In the feeder of our tablet press a gear train turns three powder paddles. Three places in it take the same spur gear: the shafts of the two lower paddles and one idler. That makes 120 gears a year.

The teeth are module 2.5, 20°. The gear meets its own kind at 60 mm centres, and a 40-tooth gear at 80 mm. The 40-tooth input gear turns at 108 rpm, and yours must turn at 180. The feeder motor's peak is 14 N m at the input. If one paddle jams, a single mesh takes it all: 14/0.05 = 280 N.

Each shaft is 12 mm with a 4 x 4 x 10 key. Ball bearings sit above and below, 12 mm apart, and their inner rings are 14.9 mm across. Only these rings may be touched. The gear has to stay in place between them by itself. Its room is 69 mm across.

The train runs in food-grade grease inside a sealed case that is often washed outside.

The speeds fix the teeth: 40 × 108/180 = 24. At module 2.5 the pitch circle is 60 mm and the tips reach 65, which leaves 2 mm all round in the room. The teeth are 0.12 mm thinner than nominal, for backlash.

The face is 10 mm wide. With 280 N on one tooth, bending is 280/(10 × 2.5 × 0.337) = 33 MPa, so plain C45 does without hardening. I have the gear turned, reamed, broached and hobbed. Nickel plating guards it against rust if washing water gets in.

On each side a hub 14.8 mm across stands out 1 mm. The hubs fill the 12 mm between the bearings and touch only their inner rings, so the gear needs no circlip or set screw. They also hold the teeth 1 mm clear of the room's floor and cover.

The keyway is 4 mm wide and 1.8 deep.

The model, in build123d:

```python
"""Small gear."""

from functools import cache
from math import acos, cos, degrees, pi, radians, sin, tan
from build123d import *

def polar(r, angle, about=(0, 0)):
    return about[0] + r * cos(radians(angle)), about[1] + r * sin(radians(angle))


HERE = Location()
FEEDER_MODULE = 2.5
PADDLE_TEETH = 24
GEAR_FACE = 10
FEEDER_SHAFT_D = 12
GEAR_BACKLASH = 0.12
KEYS = {12: (4, 2.5, 1.8), 14: (5, 3, 2.3), 15: (5, 3, 2.3), 20: (6, 3.5, 2.8), 38: (10, 5, 3.3), 40: (12, 5, 3.3), 65: (18, 7, 4.4), 80: (22, 9, 5.4)}  # DIN 6885: width, depth in shaft, in hub
ADD = Mode.ADD
CUT = Mode.SUBTRACT
CENTRE = [(0, 0)]


def pull(sketch, start, end, axis="Z", mode=ADD, place=HERE):
    """Extrudes a sketch from start to end along an axis."""
    plane = {"X": Plane.YZ.offset(min(start, end)), "Y": Plane.XZ.offset(-max(start, end)), "Z": Plane.XY.offset(min(start, end))}[axis]
    seat = place * plane.location
    extrude(sketch.moved(seat).faces(), amount=abs(end - start), dir=Plane(seat).z_dir, mode=mode)


def discs(d, start, end, at=CENTRE, axis="Z", mode=ADD, place=HERE):
    with BuildSketch(mode=Mode.PRIVATE) as outline:
        with Locations(*at):
            Circle(d / 2)
    pull(outline.sketch, start, end, axis, mode, place)


def holes(d, start, end, at=CENTRE, axis="Z", place=HERE):
    discs(d, start, end, at, axis, CUT, place)


def pads(width, length, start, end, at=CENTRE, r=0, axis="Z", mode=ADD, place=HERE):
    with BuildSketch(mode=Mode.PRIVATE) as outline:
        with Locations(*at):
            RectangleRounded(width, length, r) if r else Rectangle(width, length)
    pull(outline.sketch, start, end, axis, mode, place)


def pockets(width, length, start, end, at=CENTRE, r=0, axis="Z", place=HERE):
    pads(width, length, start, end, at, r, axis, CUT, place)


def keyway(bore, start, end):
    width, _, depth = KEYS[bore]
    pockets(bore / 2 + depth, width, start, end, [((bore / 2 + depth) / 2, 0)])


def gear_outline(module, teeth, backlash):
    """Involute teeth of 20 degrees, with a tooth on +x."""
    pitch_r, pressure = module * teeth / 2, radians(20)
    base, floor, root, tip = pitch_r * cos(pressure), pitch_r - 1.25 * module, pitch_r - 1.1 * module, pitch_r + module
    radii = [max(base, root) + (tip - max(base, root)) * (k / 5) ** 1.5 for k in range(6)]
    half = [degrees(pi / 2 / teeth - backlash / 2 / pitch_r + tan(pressure) - pressure - tan(acos(base / r)) + acos(base / r)) for r in radii]
    edges = []
    for a in (360 * k / teeth for k in range(teeth)):
        rise, fall = ([Vector(polar(r, a + side * h)) for r, h in zip(radii, half)] for side in (-1, 1))
        edges += [Edge.make_spline(rise), Edge.make_three_point_arc(rise[-1], polar(tip, a), fall[-1]), Edge.make_spline(fall[::-1])]
        edges.append(Edge.make_three_point_arc(*(polar(r, a + b) for r, b in ((root, half[0]), (floor, 180 / teeth), (root, 360 / teeth - half[0])))))
        if base > root:
            edges += [Edge.make_line(polar(root, a + side * half[0]), polar(base, a + side * half[0])) for side in (-1, 1)]
    return Face(Wire.combine(edges)[0])


@cache
def make_feeder_gear(teeth):
    with BuildPart() as gear:
        extrude(gear_outline(FEEDER_MODULE, teeth, GEAR_BACKLASH), amount=GEAR_FACE, dir=(0, 0, 1))
        discs(14.8, -1, GEAR_FACE + 1)
        holes(FEEDER_SHAFT_D, -1, GEAR_FACE + 1)
        keyway(FEEDER_SHAFT_D, -1, GEAR_FACE + 1)
    return gear.part


result = make_feeder_gear(PADDLE_TEETH)
```
